A geared stepper, 15 mm in diameter, has no mounting holes. It needs a carrier that locates it in a strut, can be taken out again, and leads off 1.6 W.

The datum is the top face of an insulating washer below. The washer's bore is 16.8, and 0.8 mm of its depth is yours. Above stands a bearing mount with the same 16.8 bore and a foot 23.4 across, whose face is 1 mm over the datum; from 9 mm up, other parts turn. Four M2 screws pass up through washer and carrier into the mount, at x ±8.5, y ±5.6.

The gearhead reaches from 3.9 to 25.2 mm over the datum, with the motor under it. Its torque is 273 mN m at most. At 83 degrees from x, a board's wires need a gap 4 mm wide outside radius 10.2. Eighteen are needed each year.

I make a thin sleeve with one flange and bond the gearmotor into it. The 15.05 bore leaves a thin glue line. The sleeve covers 4.9 mm of the gearhead, so the torque shears the bond with 273 / (7.5 x π x 15 x 4.9) = 0.16 MPa, which is little for epoxy.

Outside, a 16.77 diameter slides in both neighbours. It reaches 0.8 down into the washer and up to 8.8, just short of the turning parts. The flange is 23.4 across and 1 mm thick, and the mount's screws clamp it, so the motor is set in height and comes out again.

Aluminium 7075 carries the heat from the motor to the mount. Bore, outside, shoulder and pilot are turned in one chucking, and a jig lines the gearhead up with them while the bond sets. Four 2.2 mm holes pass the screws, and a notch 4 mm wide clears the wires.

The part in FreeCAD (millimetres):

```python
"""Motor flange. Its spigot slides in the motor mount, and its pilot in the thermal washer; four M2 screws clamp it between the two."""

import FreeCAD as App
import Part
from FreeCAD import Vector

CLEAR = {1.6: 1.8, 2: 2.2, 2.5: 2.7, 3: 3.4, 4: 4.5}
SLIP = 0.03
EDGE = 0.3  # lead-in chamfers
TIE_BOLTS = [(x, y) for x in (8.5, -8.5) for y in (5.6, -5.6)]
MOTOR_BORE, PILOT_D, PILOT_L, MOTOR_FLANGE_T = 15.05, 16.8, 0.8, 1
CORE_D = 25.4
CAVITY_H = 9
RIBBON_ROOM_D = 23.4
BOARD_ANGLE = 83
WINDOW_W = 4
WINDOW_R = 10.2


def half_section(*corners):
    """The face of a turned piece, from corners (diameter, z). A third number chamfers the corner."""
    ends = [Vector(d / 2, 0, z) for d, z, *_ in corners]
    points = []
    for i, (corner, p) in enumerate(zip(corners, ends)):
        if len(corner) == 3:
            before = (ends[i - 1] - p).normalize()
            after = (ends[(i + 1) % len(ends)] - p).normalize()
            points += [p + before * corner[2], p + after * corner[2]]
        else:
            points.append(p)
    return Part.Face(Part.makePolygon(points + points[:1]))


def flange_notch():
    """It clears the wires on the board."""
    notch = Part.makeBox(CORE_D - WINDOW_R, WINDOW_W, MOTOR_FLANGE_T, Vector(WINDOW_R, -WINDOW_W / 2, 0))
    corners = [e for e in notch.Edges if e.BoundBox.ZLength > MOTOR_FLANGE_T / 2]
    return notch.makeFillet(1, corners).rotated(Vector(0, 0, 0), Vector(0, 0, 1), BOARD_ANGLE)


spigot, top = PILOT_D - SLIP, CAVITY_H - 0.2
profile = half_section((MOTOR_BORE, -PILOT_L), (spigot, -PILOT_L, EDGE), (spigot, 0), (RIBBON_ROOM_D, 0), (RIBBON_ROOM_D, MOTOR_FLANGE_T), (spigot, MOTOR_FLANGE_T), (spigot, top, EDGE),
                       (MOTOR_BORE, top, EDGE))
flange = profile.revolve(Vector(0, 0, 0), Vector(0, 0, 1), 360)
for x, y in TIE_BOLTS:
    flange = flange.cut(Part.makeCylinder(CLEAR[2] / 2, MOTOR_FLANGE_T, Vector(x, y, 0)))
flange = flange.cut(flange_notch())

result = flange.removeSplitter()
Part.show(result)
```
